This shaft carries a hand-cranked cable drum. Positions run along its axis from the drum's middle, positive toward the crank. Bearings of 20 mm bore sit at -125 to -94 and 139 to 160. A plain hub sits at -90 to -69 and the driven hub at 69 to 102, both of 20 mm bore; the driven hub has a 5 mm keyway. The crank, with a 16 mm keyed bore, starts at 174, and its retaining washer seats at 198.5. A fixed slip ring ends at -136.5, and its 7.8 mm rotor stands out 9 mm from there into the shaft's end. Five conductors, a 3.6 mm bundle, enter from inside the drum between -69 and 0, at 135 degrees from the keys, and join the slip ring through a 9 mm plug that must draw out of the shaft's end. The drum and cable pull weigh on it with 280 N. The hand may put 107 N on a grip 150 mm off the axis, centred near 255.

Bearings and hubs fix the outside at 20 mm, so the real questions are the wiring and the crank end. The shaft is turned from C45, which stands up to key pressure, and zinc plated. It is 19.96 mm in diameter, to slide through the bearings and hubs, and 334 mm long.

An 11 mm bore runs 86 mm in from the slip ring end. It passes the 9 mm plug and leaves a 4.5 mm wall. An 8 mm cross hole at -56 lets the cores in just before the bore ends. The driven half stays solid but for the end screw's thread.

The crank seat steps down to 15.96 mm, and its shoulder locates the crank. The seat ends at 198, 0.5 mm short of the washer's face, so an M6 end screw clamps the crank and not the shaft. Two keyways, 18 mm long and 3 mm deep, carry the torque. The hand's force bends the seat's step with 107 x 81 / 399 = 22 MPa, which is little for C45.

The part in CadQuery (millimetres):

```python
"""Shaft. Origin at the drum's middle."""

import math
import cadquery as cq

FLANGE_T = 1
CORE_W = 130
PLATE_T = 2.5
PLATE_Z = CORE_W / 2 + FLANGE_T  # inner face of a hub plate, from the drum's middle
HUB_L = 34
HUB_Z = PLATE_Z + PLATE_T
SHAFT_D, SHAFT_BORE, SHAFT_BORE_L, WIRE_HOLE, WIRE_HOLE_Z = 20, 11, 86, 8, -56
SHAFT_START, SHAFT_STEP, SHAFT_END, CRANK_SEAT_D, SHAFT_PLAY = -136, 174, 198, 16, 0.04
KEY_W, KEY_DEPTH, KEY_L = 5, 3, 18  # DIN 6885 A 5 x 5
HUB_KEY_Z, CRANK_KEY_Z = HUB_Z + HUB_L / 2, (SHAFT_STEP + SHAFT_END) / 2
ANCHOR_ANGLE = 135
PITCH = {2: 0.4, 3: 0.5, 4: 0.7, 5: 0.8, 6: 1, 8: 1.25, 10: 1.5}


def profile(*points):
    """The half section of a round piece, as (diameter, z), turned about Z."""
    return (
        cq.Workplane("XZ")
        .polyline([(d / 2, z) for d, z in points])
        .close()
        .revolve(360, (0, 0, 0), (0, 1, 0))
    )


def drilled(d, depth):
    """A blind hole down from z = 0, with the drill's point."""
    return profile((0, 0), (d, 0), (d, -depth), (0, -depth - 0.3 * d))


def tapped(d, depth):
    """A blind tapped hole down from z = 0, drilled three pitches deeper than its thread."""
    core, bottom = d - PITCH[d], depth + 3 * PITCH[d]
    return profile((0, 0), (d, 0), (d, -depth), (core, -depth), (core, -bottom), (0, -bottom - 0.3 * core))


d, seat = SHAFT_D - SHAFT_PLAY, CRANK_SEAT_D - SHAFT_PLAY
shaft = (
    cq.Workplane("XY", origin=(0, 0, SHAFT_START))
    .circle(d / 2)
    .extrude(SHAFT_STEP - SHAFT_START)
    .faces("<Z").edges().chamfer(1)
    .faces(">Z").edges().chamfer(0.5)
)
crank_seat = (
    cq.Workplane("XY", origin=(0, 0, SHAFT_STEP))
    .circle(seat / 2)
    .extrude(SHAFT_END - SHAFT_STEP)
    .faces(">Z").edges().chamfer(1)
)
shaft = shaft.union(crank_seat)

bore = drilled(SHAFT_BORE, SHAFT_BORE_L).rotate((0, 0, 0), (1, 0, 0), 180)
shaft = shaft.cut(bore.translate((0, 0, SHAFT_START)))
shaft = shaft.cut(tapped(6, 14).translate((0, 0, SHAFT_END)))

for z, seat_d in ((HUB_KEY_Z, SHAFT_D), (CRANK_KEY_Z, CRANK_SEAT_D)):
    keyway = (
        cq.Workplane("YZ", origin=(seat_d / 2 - KEY_DEPTH, 0, z))
        .slot2D(KEY_L, KEY_W - 0.02, 90)
        .extrude(KEY_W)
    )
    shaft = shaft.cut(keyway)

# way in for the cable's cores
angle = math.radians(ANCHOR_ANGLE)
wire_hole = (
    cq.Workplane(cq.Plane(origin=(0, 0, WIRE_HOLE_Z), xDir=(0, 0, 1), normal=(math.cos(angle), math.sin(angle), 0)))
    .circle(WIRE_HOLE / 2)
    .extrude(SHAFT_D)
)
shaft = shaft.cut(wire_hole)

result = shaft
```
